- Upper half of a toy quadcopter's cage, in the toy's colour; it joins body and lower guard. The 42.5 g toy falls 1.5 m, also upside down (0.63 J).
- Datum: upright axis, z from the ground.
- Body: clamps it at radius 40 on the diagonals, in gaps 5 mm wide, z 26 to 27.3, with 1.4 mm screws. Spigots 2.8 × 0.5 mm at 45, 135 and 315 degrees. Body top z 36.2.
- Body's outriggers: 7 mm wide, top z 26, out to radius 51; cover their leads.
- Sensor tubes: 5.2 mm, axis z 25, at 135 and 315 degrees, radius 48 to 58, with a 6 mm collar at radius 51 to 54; hold them down, and keep the collars from sliding out.
- Guard: ring top z 20.5, radius 57.2 to 58. Sockets 3.35 mm, z 19 to 16.5, radius 54.7, at 0, 90, 180 and 270 degrees; 1.4 mm screws rise through them to z 21.3. Holes 1.65 × 2.6 mm, radius 56.6, 22.5 degrees either side of each socket, in seats about 3 mm wide, top z 20.5, that run from the ring in to radius 55.6. Ribs 1.3 mm wide, top z 20.5, run from the ring in to radius 56.1 at 45, 135, 225 and 315 degrees. Notch through ring and rib at 45 degrees, 2.4 mm wide, down to z 18.3; a lamp strip's tail lies in it from radius 56.9 outward, top z 19.5: hold it down.
- Light ring: four claws 5 mm wide, top z 20.4, lie in the guard's ring at 0, 90, 180 and 270 degrees and reach in to radius 56.4; hold them down.
- 200,000 a year.

An upside-down fall lands on the top edge, so the crown ends in a closed hoop, 103 mm across and 3 × 2.1 mm in section, grooved from below to save plastic. Its top is at z 38, above the body. It is moulded in coloured ABS, stiff enough for thin struts.

Twelve upright and sixteen slanting struts, about 3 mm wide and 0.95 mm thick, and four plates carry the hoop on the guard. They lie on a sphere that narrows upward, so the core leaves downward; the window edges lean where the mould halves close. The guard bears the crown on the seats round its eight holes and on its sockets' floors. Don't count on the plates' feet: they overlap the ring by only 0.19 mm, and the play lets them shift 0.22 mm. Only the foot at 225 degrees also stands on a rib. The key at 45 degrees laps the lamp strip's tail by 0.29 mm, of which the same shift can leave just 0.07 mm.

Four tabs slope inward at 47 degrees to 1.3 mm tongues in the body's gaps. Hoods under them cover the outriggers as far as radius 47. Two saddles hold the sensor tubes down.

Posts of 2.9 mm enter the guard's sockets and take the last 4.8 mm of its screws. Eight 1.2 mm pegs locate the struts between. Both have 0.45 mm of play, for differing shrinkage.

The part in CadQuery (millimetres):

```python
"""Crown."""

import math
import cadquery as cq

SENSOR_ARMS = (135, 315)
LAMP_ARM = 45
SPIGOT_ARMS = (LAMP_ARM, *SENSOR_ARMS)  # the fourth boss is flat, so the crown fits one way only
SCREW_R = 40
SEAM_Z = 26  # the floor of the body's gaps, and the top of its outriggers
WALL = 0.9
DRAFT = 0.8
SHUT = 3.1  # the lean of a window's edge where the mould's halves shut on each other
FAN = 22.5  # degrees from the middle of a side to a fan of three struts
RING_R0 = 57.15
RING_R1 = 58
RING_Z1 = 20.5
POST_R = 54.7
POST_D = 2.9
COLUMN_Z = 19
POST_Z = 16.5
GUARD_SCREW_Z = 15.3
FAN_PEG_R = 56.6
FAN_PEG_D = 1.2
FAN_PEG_L = 2
HOOP_R, HOOP_Z, HOOP_W, HOOP_H, HOOP_EDGE = 50, 37, 3, 2.1, 1
HOOP_GROOVE = (1.2, 1.15, 70)  # width, depth, degrees
KEY_W, KEY_Z = 1.4, 19.7  # clocks the guard, and holds the lamp strip's tail down
CROWN_R, CROWN_Z, CROWN_T, CROWN_TOP = 58.45, 9, 0.95, 37.3  # the sphere of the struts
STRUT_W = 2.9
FAN_Z, FAN_WEB, PLATE_WEB, WEB_R, WEB_Z = 36.2, 11.5, 5.4, 51.55, 36.55  # the webs in degrees
SIDE_LANDING, PLATE_LANDING, STRUT_FOOT = 3.4, 43.3, (9, 1.2)
FAN_POST_R, FAN_POST_D = 56.3, 2.6
PLATE_TOP_W, PLATE_FOOT_W, PLATE_PROUD = 3, 11.6, 0.08
TAB_Z, TAB_SLOPE, TAB_T, TAB_ROOT_W, TAB_FLARE, TAB_END_R = 28.4, 47, 0.9, 7.7, 26, 49.3
HOOD_W, HOOD_X, HOOD_END_X = 7.6, 43.5, 47
TONGUE_D, TONGUE_T, SPIGOT_D, SPIGOT_H = 4.8, 1.3, 2.8, 0.5
SADDLE_X = 50.4
NOSE_D = 4.9
HEAD_Z = 28.2
PILOT_D = 1.1
SCREW_HOLE_D = 1.6
SCREW_L = 6
PLAY = 0.1
LEAD_IN = 0.3
GRIP_L = 2.6
TUBE_Z = 25
TUBE_D = 5.2
TUBE_SEAT_D = 5.2


def tan(degrees):
    return math.tan(math.radians(degrees))


def polar(radius, azimuth, z=0.0):
    return cq.Vector(radius * math.cos(math.radians(azimuth)), radius * math.sin(math.radians(azimuth)), z)


def spin(part, *azimuths):
    """Copies of a part, turned about z."""
    return cq.Workplane().newObject([part.rotate((0, 0, 0), (0, 0, 1), azimuth).val() for azimuth in azimuths])


def put(part, *places):
    """Copies of a part, moved to each place."""
    return cq.Workplane().newObject([part.translate(place).val() for place in places])


def revolved(profile, sweep, middle):
    """A profile on XZ, turned about z through sweep degrees centred on middle."""
    return spin(profile.revolve(sweep, (0, 0, 0), (0, 1, 0)), middle - sweep / 2)


def turned(points, sweep=360, middle=0):
    """The outline of (radius, height) points, turned about z through sweep degrees centred on middle."""
    return revolved(cq.Workplane("XZ").polyline(points).close(), sweep, middle)


def rounded_ring(radius, z, width, height, edge, sweep=360, middle=180):
    """A rectangle with rounded corners, centred on radius and z and turned about z."""
    section = cq.Sketch().push([(radius, z)]).rect(width, height).reset().vertices().fillet(edge)
    return revolved(cq.Workplane("XZ").placeSketch(section), sweep, middle)


def peg(d, z0, z1, draft=DRAFT):
    """A round of diameter d at z0 that narrows towards z1."""
    return turned([(0, z0), (d / 2, z0), (d / 2 - abs(z1 - z0) * tan(draft), z1), (0, z1)])


def pad(x, y, length, width, z0, z1, draft=DRAFT):
    """A block centred on x, y, of its full size at z0, that narrows towards z1."""
    less = 2 * abs(z1 - z0) * tan(draft)
    return (
        cq.Workplane("XY", origin=(x, y, z0))
        .rect(length, width)
        .workplane(offset=z1 - z0)
        .rect(length - less, width - less)
        .loft(ruled=True)
    )


def on_sphere(radius, centre_z, z):
    return math.sqrt(radius**2 - (z - centre_z) ** 2)


def sphere_zone(radius, centre_z, z0, z1, wall=0.0, sweep=360, middle=180):
    """What lies between two heights of a sphere: solid, or a wall of that thickness."""
    heights = (z0, (z0 + z1) / 2, z1)
    outer = [(on_sphere(radius, centre_z, z), z) for z in heights]
    inner = [(on_sphere(radius - wall, centre_z, z) if wall else 0, z) for z in heights]
    profile = cq.Workplane("XZ").moveTo(*outer[0]).threePointArc(outer[1], outer[2]).lineTo(*inner[2])
    profile = profile.threePointArc(inner[1], inner[0]) if wall else profile.lineTo(*inner[0])
    return revolved(profile.close(), sweep, middle)


def strut(wall, top, foot, top_w, foot_w):
    """The strip of a wall that runs from top down through foot."""
    along = (foot - top).normalized()
    out = cq.Vector((top + foot).x, (top + foot).y, 0)
    length = (foot - top).Length + 3
    half = (top_w + (foot_w - top_w) * length / (length - 3)) / 2
    return (
        cq.Workplane(cq.Plane(top, along, out - along * out.dot(along)))
        .polyline([(0, top_w / 2), (0, -top_w / 2), (length, -half), (length, half)])
        .close()
        .extrude(5, both=True)
        .intersect(wall)
    )


def cradle(x0, x1, d, way):
    """The room of a round of diameter d that lies along x at the sensors' height, open upward (1) or downward (-1)."""
    mouth = d / 2 + 5 * tan(SHUT)
    return (
        cq.Workplane("YZ", origin=(x0, 0, 0))
        .moveTo(-d / 2, TUBE_Z)
        .threePointArc((0, TUBE_Z - way * d / 2), (d / 2, TUBE_Z))
        .lineTo(mouth, TUBE_Z + way * 5)
        .lineTo(-mouth, TUBE_Z + way * 5)
        .close()
        .extrude(x1 - x0)
    )


def blind_hole(d, mouth_z, floor_z):
    """A cored hole: a lead-in, a parallel seat, and draft from there to its floor."""
    way, depth = math.copysign(1, floor_z - mouth_z), abs(floor_z - mouth_z)
    seat = min(LEAD_IN + GRIP_L, depth - 0.1)
    return turned([(0, mouth_z), (d / 2 + LEAD_IN / 2, mouth_z), (d / 2, mouth_z + way * LEAD_IN), (d / 2, mouth_z + way * seat), (d / 2 - (depth - seat) * tan(DRAFT), floor_z), (0, floor_z)])


def pin(d, root_z, tip_z, point=0.12):
    """A locating pin whose tip narrows by point a side, as a lead-in."""
    way = math.copysign(1, tip_z - root_z)
    return turned([(0, root_z), (d / 2, root_z), (d / 2, tip_z - way * 2.5 * point), (d / 2 - point, tip_z), (0, tip_z)])


def crown_point(azimuth, z):
    return polar(on_sphere(CROWN_R - CROWN_T / 2, CROWN_Z, z), azimuth, z)


def web_r(z):
    return WEB_R + (WEB_Z - z) * tan(SHUT)


def crown_wall(z1=CROWN_TOP, sweep=120, middle=FAN):
    return sphere_zone(CROWN_R, CROWN_Z, RING_Z1, z1, CROWN_T, sweep, middle)


def crown_diagonals():
    """The four slanting struts of one quarter: from each fan, one runs to the middle of the side and one to a plate."""
    return [strut(crown_wall(middle=0), crown_point(way * FAN, FAN_Z), crown_point(way * landing, RING_Z1), STRUT_W, STRUT_W) for way in (1, -1) for landing in (SIDE_LANDING, PLATE_LANDING)]


TAB_PLANE = cq.Plane((SCREW_R, 0, TAB_Z), (1, 0, tan(TAB_SLOPE)), (-tan(TAB_SLOPE), 0, 1))


def under_tab(depth):
    """All that lies deeper than this under a tab's face."""
    return cq.Workplane(TAB_PLANE).workplane(offset=-depth - 20).box(80, 40, 40)


def sensor_notch():
    return cradle(POST_R - 2, RING_R1 + 1, TUBE_D + 2 * PLAY, -1)


def crown_tab():
    """One inward tab, along +x: a sloping plate on a hood that covers the outrigger, and a tongue for the body screw."""
    reach = TAB_END_R - SCREW_R + 1  # past the round end
    top_z = HOOP_Z + HOOP_H / 2 - 0.3
    tab = (
        cq.Workplane("XY", origin=(0, 0, SEAM_Z))
        .polyline([(SCREW_R + x, way * (TAB_ROOT_W / 2 + x * tan(TAB_FLARE))) for x, way in ((0, 1), (0, -1), (reach, -1), (reach, 1))])
        .close()
        .extrude(top_z - SEAM_Z)
        .intersect(turned([(0, SEAM_Z - 1), (TAB_END_R, SEAM_Z - 1), (TAB_END_R, top_z + 1), (0, top_z + 1)], 30))
        .intersect(under_tab(0))
        .cut(under_tab(TAB_T))
    )
    hood = (
        cq.Workplane("YZ", origin=(SCREW_R, 0, 0))
        .polyline([(-HOOD_W / 2, SEAM_Z), (HOOD_W / 2, SEAM_Z), (HOOD_W / 2 + 0.15, HOOP_Z), (-HOOD_W / 2 - 0.15, HOOP_Z)])
        .close()
        .extrude(HOOP_R - SCREW_R)
        .intersect(under_tab(TAB_T / 2))
        .intersect(turned([(0, SEAM_Z), (HOOD_END_X, SEAM_Z), (HOOP_R - 0.4, HOOP_Z), (0, HOOP_Z)], 30))
        .cut(pad(HOOD_X + 10, 0, 20, HOOD_W - 2 * WALL, SEAM_Z, HOOP_Z + 1))
    )
    screw = (SCREW_R, 0, 0)
    return (
        tab.union(hood)
        .union(put(pin(TONGUE_D, SEAM_Z, SEAM_Z + TONGUE_T, 0.2), screw))
        .cut(put(peg(NOSE_D + 0.4, HOOP_Z, SEAM_Z + TONGUE_T, 0.6), screw))
        .cut(put(peg(SCREW_HOLE_D, SEAM_Z, HEAD_Z, 0), screw))
    )


def saddle():
    """Hangs from the hoop and holds a sensor tube down."""
    web = pad(SADDLE_X, 0, WALL + 0.3, HOOD_W - WALL, HOOP_Z - 0.6, SEAM_Z)
    return web.cut(cradle(SADDLE_X - 1, SADDLE_X + 1, TUBE_SEAT_D + PLAY, -1))


def hoop_groove():
    """Cores the hoop from below, from one tab to the next."""
    width, depth, sweep = HOOP_GROOVE
    return rounded_ring(HOOP_R - 0.1, HOOP_Z - HOOP_H / 2, width, 2 * depth, 0.35, sweep, 0)


def make_quarter():
    quarter = cq.Workplane()
    for diagonal in crown_diagonals():
        quarter = quarter.union(diagonal)
    for azimuth in (0, FAN, -FAN):
        quarter = quarter.union(strut(crown_wall(), crown_point(azimuth, CROWN_TOP), crown_point(azimuth, RING_Z1), STRUT_W, STRUT_W + 0.45))
    plate_wall = sphere_zone(CROWN_R + PLATE_PROUD, CROWN_Z, RING_Z1, CROWN_TOP, CROWN_T + 2 * PLATE_PROUD, 30, 45)
    quarter = quarter.union(strut(plate_wall, crown_point(45, CROWN_TOP), crown_point(45, RING_Z1), PLATE_TOP_W, PLATE_FOOT_W))
    quarter = quarter.union(crown_wall(RING_Z1 + STRUT_FOOT[1], STRUT_FOOT[0], 0))

    # a web under the hoop at each fan, and one that fills the undercut beside each plate
    webs = (
        crown_wall(CROWN_TOP, FAN_WEB, FAN)
        .union(crown_wall(CROWN_TOP, FAN_WEB, -FAN))
        .union(crown_wall(CROWN_TOP, PLATE_WEB, 45))
        .intersect(peg(2 * web_r(RING_Z1), RING_Z1, CROWN_TOP + 1, SHUT))
    )
    quarter = quarter.union(webs)

    # round posts behind the upright struts: the middle one takes a guard screw, the others end in pegs
    post = (POST_R, 0, 0)
    posts = (
        put(peg(POST_D + 0.3, FAN_Z - 2, COLUMN_Z, 0.55), post)
        .union(put(peg(FAN_POST_D + 0.2, FAN_Z - 2, RING_Z1, 0.6), *[polar(FAN_POST_R, azimuth) for azimuth in (FAN, -FAN)]))
        .intersect(sphere_zone(CROWN_R - CROWN_T / 2, CROWN_Z, COLUMN_Z - 1, CROWN_TOP))
    )
    return (
        quarter.union(posts)
        .union(put(pin(POST_D, COLUMN_Z, POST_Z, LEAD_IN), post))
        .cut(put(blind_hole(PILOT_D, POST_Z, GUARD_SCREW_Z + SCREW_L + 1.5), post))
        .union(put(pin(FAN_PEG_D, RING_Z1, RING_Z1 - FAN_PEG_L, LEAD_IN), *[polar(FAN_PEG_R, azimuth) for azimuth in (FAN, -FAN)]))
        .union(spin(crown_tab(), 45))
    )


def make_crown():
    crown = (
        rounded_ring(HOOP_R, HOOP_Z, HOOP_W, HOOP_H, HOOP_EDGE)
        .cut(spin(hoop_groove(), 0, 90, 180, 270))
        .union(spin(make_quarter(), 0, 90, 180, 270))
        .union(spin(pad(RING_R0 - 0.4, 0, WALL, KEY_W, RING_Z1, KEY_Z), LAMP_ARM))
        .cut(put(blind_hole(SPIGOT_D + 2 * PLAY, SEAM_Z, SEAM_Z + SPIGOT_H), *[polar(SCREW_R, arm) for arm in SPIGOT_ARMS]))
    )
    for arm in SENSOR_ARMS:
        crown = crown.union(spin(saddle(), arm)).cut(spin(sensor_notch(), arm))
    return crown


result = make_crown()
```
